Each aileron of a drone turns on a 6 mm tube. Besides the bearings at its ends, it needs two more within its length, and this is the piece for them: four to a drone, 400 a year.

From the tube's axis: a plywood spar 4 mm thick has its rear face 11 mm ahead, with a slot 6.2 mm wide and 5.2 mm high for you. The bearing is a bought polymer bush, 7 mm outside and 6 mm long, which is bonded in. The wing's skins leave 6.9 mm above and below the axis at 4.5 mm ahead of it, and more further forward.

The aileron has a notch 8.5 mm wide round the bearing, and its floor is 6.2 mm behind the axis. It swings 20° each way. The bearing is slid onto the tube from its end. With the servo stalled, it sees up to 75 N fore and aft. Rain and dust reach it.

A closed ring on a short neck suits a tube that is threaded through from the end. I make it in sintered nylon, since the part is tiny and many fit in one build, and paint it.

The thickness is 6 mm, equal to the bush, which leaves 1.25 mm on each side in the aileron's notch. The ring is 10.5 mm across round a 7.1 mm bore. Behind the axis it reaches 5.25 mm, so it clears the notch's floor by about 1 mm at any angle.

Its two sides are 1.7 mm thick where they pass the bore. Together they give some 20 mm², so 75 N makes 3.7 MPa, little for nylon.

Toward the spar the neck grows from 10 to 12.6 mm high. This broad foot bears on the spar's face and stops the eye from rocking, while a tenon of 6 x 5 mm, 4 mm long, fills the slot and is glued.

CAD program (FreeCAD, mm):

```python
"""Hinge eye."""

import math

import FreeCAD as App
import Part
from FreeCAD import Vector

THIN_PLY = 4
HINGE_BUSH = 7
COVE = 11
BRACKET = 6
HINGE_EYE = 10.5

radius = HINGE_EYE / 2
neck = HINGE_EYE / 2 - 0.25
left = -BRACKET / 2

# The sloping flanks run into the round head a little behind its centre
slope = (6.3 - neck) / COVE
a = 1 + slope**2
b = neck * slope
back = (-b + math.sqrt(b**2 + a * (radius**2 - neck**2))) / a
half = neck + slope * back

flanks = Part.makePolygon([
    Vector(left, -back, half),
    Vector(left, -COVE, 6.3),
    Vector(left, -COVE, 2.5),
    Vector(left, -COVE - THIN_PLY, 2.5),
    Vector(left, -COVE - THIN_PLY, -2.5),
    Vector(left, -COVE, -2.5),
    Vector(left, -COVE, -6.3),
    Vector(left, -back, -half),
])
head = Part.Arc(
    Vector(left, -back, -half),
    Vector(left, radius, 0),
    Vector(left, -back, half),
).toShape()

profile = Part.Face(Part.Wire([head] + flanks.Edges))
bracket = profile.extrude(Vector(BRACKET, 0, 0))

bush = Part.makeCylinder(
    HINGE_BUSH / 2 + 0.05, BRACKET + 2, Vector(left - 1, 0, 0), Vector(1, 0, 0)
)

result = bracket.cut(bush)
Part.show(result)
```
